This piece closes the bore through which a window operator's worm shaft is fitted, guides the shaft's upper journal and sets its end play to 0.05 mm. Measured down from the mouth of the zinc boss, an M14 × 1 thread runs 8.55 mm deep, and a spring washer, 12.8 mm outside with a 9.9 mm hole, bears at 6.55 mm. The hardened journal is 9.54 mm across. A crank hub turns 0.7 mm above the mouth, so the piece may not stand proud by that much, yet a tool must be able to turn it from above until it is locked at assembly. Thrust reaches 1,850 N with the window jammed; the joint is greased but not sealed, and 50,000 a year are wanted.

Adjustment, bearing and thrust face come together in one threaded bush. With a 1 mm pitch, 0.05 mm of end play is an 18° turn back from solid, which a fitter can set by eye. A nylon locking patch, fused to the sleeve's thread before it is fitted, holds that setting. With a plain thread, the drag of the turning shaft and washers could turn the sleeve and lose the 0.05 mm. The patch grips wherever the sleeve is stopped, so it also holds after the turn back, and it doesn't need a dry thread as an adhesive would. Under thrust the drag grows, but so does the friction in the thread, which acts at a larger radius than the washer's.

It is turned from brass C360, which machines quickly, runs well on the hardened journal and doesn't rust. The 9.6 mm bore is reamed for 0.06 mm of play.

The length is 6.5 mm, so the sleeve ends 0.05 mm below the mouth and clears the crank. The journal is guided over nearly all of that length.

A 0.6 mm chamfer at the inner end starts the thread and leaves a flat face 12.8 mm across, the washer's own size. The outer end has a slot right across, 2 mm wide and 1.2 mm deep. A forked key turns the sleeve there, astride the shaft.

CAD program (CadQuery, mm):

```python
"""Sleeve. z = 0 is the inner end, which bears on the spring washer; +Z points out towards the boss's mouth."""

import cadquery as cq

JOURNAL_D = 9.6
SLEEVE_D = 14  # M14 x 1, with a nylon locking patch on the thread
SLEEVE_L = 6.5
SLEEVE_CHAMFER = 0.6
KEY_W, KEY_DEPTH = 2, 1.2  # slot for the fork that turns the sleeve

sleeve = (
    cq.Workplane("XY")
    .circle(SLEEVE_D / 2)
    .extrude(SLEEVE_L)
    .faces("<Z")
    .edges()
    .chamfer(SLEEVE_CHAMFER)
    .faces(">Z")
    .workplane(origin=(0, 0, SLEEVE_L))
    .hole(JOURNAL_D)
)

key_slot = (
    cq.Workplane("XY", origin=(0, 0, SLEEVE_L))
    .rect(2 * SLEEVE_D, KEY_W)
    .extrude(-KEY_DEPTH)
)

result = sleeve.cut(key_slot)
```
